A robot joint's greased reducer is open at the back and has to be sealed toward the motor. Measured from the reducer's rear face, its mouth is 60.04 mm across, its gears begin 7 mm inside, and its rim is 76 mm across with four M2.5 threads on a 70.5 mm circle. A 28 mm shaft turns in the middle at 3,000 rpm in a 28 x 38 x 7 seal. Behind, the rotor's hub begins 5 mm from the face. The motor case, of 60.04 mm bore, must be centred on the reducer here, and its screws pass through into the reducer. An O-ring of 57 x 1.5 mm is available. Make 120 a year.

One piece has to seal twice and line up two housings, so its diameters must share an axis. It is turned from 6061-T6 bar, with spigot and seal seat in one chucking.

A 60 mm spigot goes 6 mm into the reducer and stops 1 mm short of the gears. Its groove, 1.2 mm deep and 2.1 mm wide, squeezes the 1.5 mm cord by about 19%. A 3 mm flange lies between reducer and motor case, with four 2.9 mm holes for the case's screws. It is 75.4 mm across, just inside the reducer's rim.

On the other side a 60 mm pilot, 1.5 mm high, centres the motor case. The cover then ends 4.5 mm behind the reducer's face, 0.5 mm short of the turning hub. The shaft seal sits in a 38 mm seat, 7 mm deep, against a shoulder 3.5 mm thick whose 32 mm bore clears the shaft by 2 mm.

The part in build123d (millimetres):

```python
"""Small input cover. z runs from the joint's output face toward the motor; the reducer's rear face is at z = 31."""

import math
from types import SimpleNamespace as Sizes
from build123d import *

CLEAR = {2.5: 2.9, 3: 3.4, 4: 4.5, 5: 5.5, 6: 6.6, 8: 9, 10: 11, 12: 13.5, 16: 17.5}  # ISO 273 medium
LEAD_IN = 0.4  # chamfer on turned edges
STANDOFF = 8
BOARD = 1.6
REAR_BEARING_W = 7
TUBE_BEARING_W = 4
HEAD = Sizes(deep=4, wide=6, high=6.5, gap=0.5)  # an encoder's read head, and its gap to the ring
INPUT_COVER = Sizes(t=3, pilot=1.5, cord=1.5, groove=(1.2, 2.1))  # closes the reducer toward the motor
CARRIER = Sizes(wall=2.5, skirt=5, web=4, pilot=3, land=30, filler=1.5, post=7, head=8, dowel=(2, 10), dowels=(60, 300), screws=100)  # centres brake and board, and cools the bridge
XT30 = Sizes(name="XT30", w=10.2, h=5.2, pitch=5, hole=1.9, body=(4, 8.1), nose=14.1, plug=18.2, tail=22, amps=30, grams=1)


def joint_size(**sizes):
    """A joint cartridge, with its stations along the axis, from the output face inward."""
    j = Sizes(**sizes)
    j.back = j.body_end - INPUT_COVER.t
    j.stack0 = j.body_end + j.winding + 4
    j.stack1 = j.stack0 + j.stack
    j.wall0 = j.stack1 + j.winding + 1.5
    j.brake0 = j.wall0 + REAR_BEARING_W + 1
    j.brake1 = j.brake0 + j.brake_w
    j.web, j.board0 = j.brake1 + CARRIER.web, j.brake1 + STANDOFF
    j.plate0 = j.board0 + BOARD + STANDOFF
    j.set_z, j.steady0 = (j.body_end + 2 + j.stack0) / 2, j.stack1 - TUBE_BEARING_W - 3
    j.hub_d, j.brake_seat, j.tube_seat = j.rotor_bore + 6, j.bearing[0] - 1, j.steady[0] + 1
    j.motor_ring, j.output_ring = j.brake_seat + 7, j.tube[0] + 6
    j.motor_head, j.output_head = (ring_d / 2 + HEAD.gap + HEAD.deep / 2 for ring_d in (j.motor_ring, j.output_ring))  # radii of the heads' middles
    return j


SMALL = joint_size(name="Small", frame=20, ratio=100, rated=64, peak=107, outside=98, flange=90, flange_t=9, seat=18, ring=9, body=76, body_end=34, out_d=58, bore=21, stub=28, stub_end=51.5, dowel=(3, 8, 135),
                   flange_bolts=(3, 8, 83, 16), out_bolts=(4, 8, 42, 16), case_bolts=(2.5, 4, 70.5, 16), brake_bolts=(3, 3, 47, 20), pad=8, spot=8, set_screw=(3, 6),
                   stator=60, stack=18, winding=4, air_gap=43, rotor_bore=33, torque=0.9, amps=10, case=65, bearing=(25, 37), brake_d=55, brake_w=11, brake_nm=1, tube=(16, 1.5), steady=(17, 23), plate="Small", board_d=72, lead=2.5, lead_hole=1.75,
                   seal=(38, 7), port=(6, 29), cooled=False, tail=(2.15, 5), socket=XT30, outlet=(19.5, -13), signal=((26, -10.5), (30.5, -2)), grams=(590, 160, 75, 190, 60, 140))
LID_SPIGOT = 6
UP = (0, 0, 1)


def circle(d, count, z=0, start=0):
    """Points on a bolt circle."""
    turns = [math.radians(start + 360 * k / count) for k in range(count)]
    return [(d / 2 * math.cos(t), d / 2 * math.sin(t), z) for t in turns]


def bolt_circle(bolts, z=0, start=None):
    """Points of a (thread, count, diameter, length) circle, which straddles the x axis."""
    return circle(bolts[2], bolts[1], z, 180 / bolts[1] if start is None else start)


def outline(*points):
    """A closed outline through (x, y) or (x, y, corner radius)."""
    with BuildSketch() as sketch:
        with BuildLine():
            Polyline(*[p[:2] for p in points], close=True)
        make_face()
        for p in points:
            if len(p) > 2:
                fillet(sketch.vertices().sort_by_distance((p[0], p[1], 0))[0], p[2])
    return sketch.sketch


def turned(*points, edge=0):
    """A half section of (radius, z) or (radius, z, corner radius), revolved about z; edge chamfers its square outside corners."""
    before, after = points[-1:] + points[:-1], points[1:] + points[:1]
    sense = math.copysign(1, sum(p[0] * q[1] - q[0] * p[1] for p, q in zip(points, after)))
    corners = []
    for a, p, b in zip(before, points, after):
        u, v = Vector(a[0] - p[0], a[1] - p[1]), Vector(b[0] - p[0], b[1] - p[1])
        square = len(p) == 2 and p[0] > 0 and abs(u.dot(v)) < 1e-6 and sense * v.cross(u).Z > 0 and min(u.length, v.length) > 2.4 * edge
        corners += [(p[0] + w.X * edge / w.length, p[1] + w.Y * edge / w.length) for w in (u, v)] if edge and square else [p]
    with BuildPart() as part:
        with BuildSketch(Plane.XZ):
            add(outline(*corners))
        revolve(axis=Axis.Z)
    return part.part


def drills(d, points, way, depth):
    """Holes of diameter d from the points along way."""
    return [Solid.make_cylinder(d / 2, depth, Plane(origin=p, z_dir=way)) for p in points]


def drill(d, points, way, depth):
    """Cuts holes in the piece that is being built."""
    add(drills(d, points, way, depth), mode=Mode.SUBTRACT)


j = SMALL

c, pilot, tip, rim = INPUT_COVER, j.stator / 2, j.back - LID_SPIGOT, j.body / 2 - 0.3
low, high = (j.back - (LID_SPIGOT + s * c.groove[1]) / 2 for s in (1, -1))
with BuildPart() as cover:
    add(turned((j.seal[0] / 2, tip), (pilot, tip), (pilot, low), (pilot - c.groove[0], low), (pilot - c.groove[0], high), (pilot, high), (pilot, j.back), (rim, j.back), (rim, j.body_end), (pilot, j.body_end),
               (pilot, j.body_end + c.pilot), (j.stub / 2 + 2, j.body_end + c.pilot), (j.stub / 2 + 2, tip + j.seal[1]), (j.seal[0] / 2, tip + j.seal[1]), edge=LEAD_IN))
    drill(CLEAR[j.case_bolts[0]], bolt_circle(j.case_bolts, j.back), UP, c.t)

result = cover.part
```
